- Job: passes a finger's press through the top shell of a small drone to the power switch on the circuit board below.
- Datum: top face of the switch body, heights upward.
- Switch: plunger 2.5 mm in diameter and 4 mm tall, 0.25 mm travel, 1.6 N to operate. 
- Shell: round hole of 8.4 mm on the plunger's axis. The collar round it ends 3.7 mm up on the inside; the outer surface is 5.6 mm up.
- The shell is lowered over the button in assembly. The button must not come out through the hole, and a finger must find it without looking.
- Room under the shell: 13 mm across.
- Dry outdoor use, 0 to 40 °C.
- 100,000 a year.

The button has to follow a 0.25 mm stroke without rubbing, so I let the switch's plunger carry it and keep the shell's hole clear. A stem with a 2.46 mm bore presses 2 mm deep onto the 2.5 mm plunger.

The cap is 8 mm across, which leaves nearly 0.2 mm all round in the hole. Its top stands about 0.3 mm above the shell: enough to feel, too little to catch. The top edge is rounded with 0.6 mm. A 10.4 mm flange, 1.1 mm thick, lies 0.3 mm under the collar. It can't pass the hole, and the gap keeps it from holding the switch down.

I mould it in ABS. The cap is hollow round the stem, with a 1.1 mm top and 0.9 mm sides; only over the stem's bore is the top thicker, 1.9 mm. Everything draws along one axis, and a plain two-plate mould makes it.

CAD program (CadQuery, mm):

```python
"""Power button. Its z = 0 is the top of the flange, 3.4 mm above the top face of the switch body.

BUTTON_Z (that same level), BUTTON_TOP_Z and BOARD_Z are heights from the whole drone's origin.
"""

import math
import cadquery as cq

WALL = 1.1
RIB_DRAFT = 0.6
BUTTON_D = 8
BUTTON_Z = 54.6
BUTTON_TOP_Z = 57.1
SWITCH_H = 3
PLUNGER_D = 2.5
PLUNGER_H = 4
PLUNGER_GRIP = 2
BOARD_Z = 47.2
BOARD_T = 1.0


def tan(degrees):
    return math.tan(math.radians(degrees))


def post(d, z0, z1, draft=RIB_DRAFT):
    """A drafted boss or core pin of diameter d at its tip z1."""
    h = abs(z1 - z0)
    cone = cq.Solid.makeCone(d / 2 + h * tan(draft), d / 2, h, cq.Vector(0, 0, z0), cq.Vector(0, 0, z1 - z0))
    return cq.Workplane(obj=cone)


def pin(d, z0, z1):
    return cq.Workplane("XY", origin=(0, 0, z0)).circle(d / 2).extrude(z1 - z0)


BOARD_TOP = BOARD_Z + BOARD_T
BUTTON_SEAT_Z = BOARD_TOP + SWITCH_H + PLUNGER_H - BUTTON_Z

top = BUTTON_TOP_Z - BUTTON_Z
mouth, bore = BUTTON_SEAT_Z - PLUNGER_GRIP, PLUNGER_D - 0.04

button = (
    post(BUTTON_D, -0.2, top)
    .faces(">Z").edges().fillet(0.6)
    .union(pin(BUTTON_D + 2.4, -WALL, 0))
    .cut(post(BUTTON_D - 1.8, -WALL - 0.1, top - WALL))
    .union(post(PLUNGER_D + 1.8, top - WALL + 0.2, mouth))
    .cut(pin(bore, mouth - 1, BUTTON_SEAT_Z))
    .faces("<Z").edges(cq.selectors.RadiusNthSelector(0)).chamfer(0.2)
)

result = button
```
